- Guides a sprung stem where it passes through the wall of a steel tube, and seats the stem's spring. Each stem has one in the upper wall and one in the lower.
- Stem: 12 mm, zinc-plated, sliding up to 15 mm each way.
- Wall: 4 mm thick, with a 15 mm hole; the outer faces of the two walls are 60 mm apart.
- Spring: 15 mm inside, 20.6 mm outside, pressing with up to 326 N.
- At the ends of travel, a 14 mm shoulder or tube lands on it.
- Side load from the stem: 420 N, or 840 N after a vacuum failure.
- Outdoors, with grit and water, and nobody will oil it.
- 3,840 a year.

Unlubricated sliding in the wet points to a plastic bearing, and acetal takes up little water and runs dry on zinc-plated steel. A flanged bush does both jobs in one piece.

The body is 4 mm long, the same as the wall, and 0.1 mm over the hole for a press fit, with a 0.4 mm lead-in. The flange is 21 mm across, just wider than the spring, and 1.5 mm thick. The spring presses on it with 326 / 157 = 2.1 MPa.

The bore is 12.4 mm, so the stem does not bind if the two holes are slightly out of line. It bears over 5.5 mm: 840 / (12 × 5.5) = 13 MPa at worst, and half that in normal use. I turn, drill and ream it from bar in one chucking, which keeps bore and seat concentric, and part it off behind the flange.

The part in CadQuery (millimetres):

```python
"""Guide bush. One in each wall of the steel tube (the saddle) guides a stem and seats a spring; z = 0 lies on the wall's outer face."""

import cadquery as cq

GUIDE_D, GUIDE_BORE, GUIDE_FLANGE_D, GUIDE_FLANGE_T, GUIDE_PRESS = 15, 12.4, 21, 1.5, 0.1
SADDLE_WALL = 4

bore, seat, flange = GUIDE_BORE / 2, (GUIDE_D + GUIDE_PRESS) / 2, GUIDE_FLANGE_D / 2

# The half section of a turned piece, as (radius, z) points.
half_section = [(bore, -SADDLE_WALL), (seat - 0.4, -SADDLE_WALL), (seat, 0.4 - SADDLE_WALL), (seat, 0),
                (flange, 0), (flange, GUIDE_FLANGE_T), (bore, GUIDE_FLANGE_T)]
bush = cq.Workplane("XZ").polyline(half_section).close().revolve(360, (0, 0), (0, 1))

result = bush
```
